Inside a current transformer's case, each core leg needs soft support at both ends of its coil, so that the core neither rattles nor carries shocks into the plastic.

Take the leg's axis as datum. The leg is 12 mm wide and 18 mm thick, up to 0.5 mm more in thickness. The case floors lie 14.6 mm to either side of the axis across the thickness, and the side walls 14 mm to either side across the width. Along the leg there is 3.2 mm between the coil's bobbin and a stop.

Two sleeved wires, up to 2.6 mm across, run along the leg on one side only, 9.6 mm from the axis and 4 mm either side of the middle. They must not be crushed. Expect about 80 °C for years. We need 80,000 a year.

Years at 80 °C under squeeze point to silicone, which keeps its spring better than common rubbers. The part is flat, so it is cut from 3 mm sheet on a steel-rule die and needs no mould.

It is a frame of 22 x 30.8 mm round a 12 x 18 mm opening. The case leaves 29.2 mm, so each 6.4 mm block above and below the leg is squeezed by 0.8 mm, about 12%. That grips the core and still gives way to a thicker one.

One side has a gap 11 mm high. The wires need 2 x (4 + 1.3) = 10.6 mm there; if the squeeze narrows it, the soft ends give way. Corners are rounded to 0.5 mm for the die.

The part in OpenSCAD (millimetres):

```openscad
// Core cushion.

$fn = 96;

HALF = 17;
WALL = 2;
BORDER_H = 0.4;
FACE = HALF - BORDER_H;
FLOOR = FACE - WALL;
CORE_T = 12;
CORE_W = 18;
CUSHION_W = 22;
CUSHION_T = 3;
CUSHION_R = 0.5;
CUSHION_GAP = 11;
CUSHION_SQUEEZE = 0.8;

module outline() {
    difference() {
        square([CUSHION_W, 2 * (FLOOR + CUSHION_SQUEEZE)], center = true);
        square([CORE_T, CORE_W], center = true);
        translate([CUSHION_W / 2, 0])  // open where the leads pass
            square([CUSHION_W, CUSHION_GAP], center = true);
    }
}

// rounds the outer and the inner corners of a profile
module rounded(r) {
    offset(r = r) offset(delta = -r)
        offset(r = -r) offset(delta = r)
            children();
}

module cushion() {
    linear_extrude(height = CUSHION_T, center = true)
        rounded(CUSHION_R) outline();
}

cushion();
```
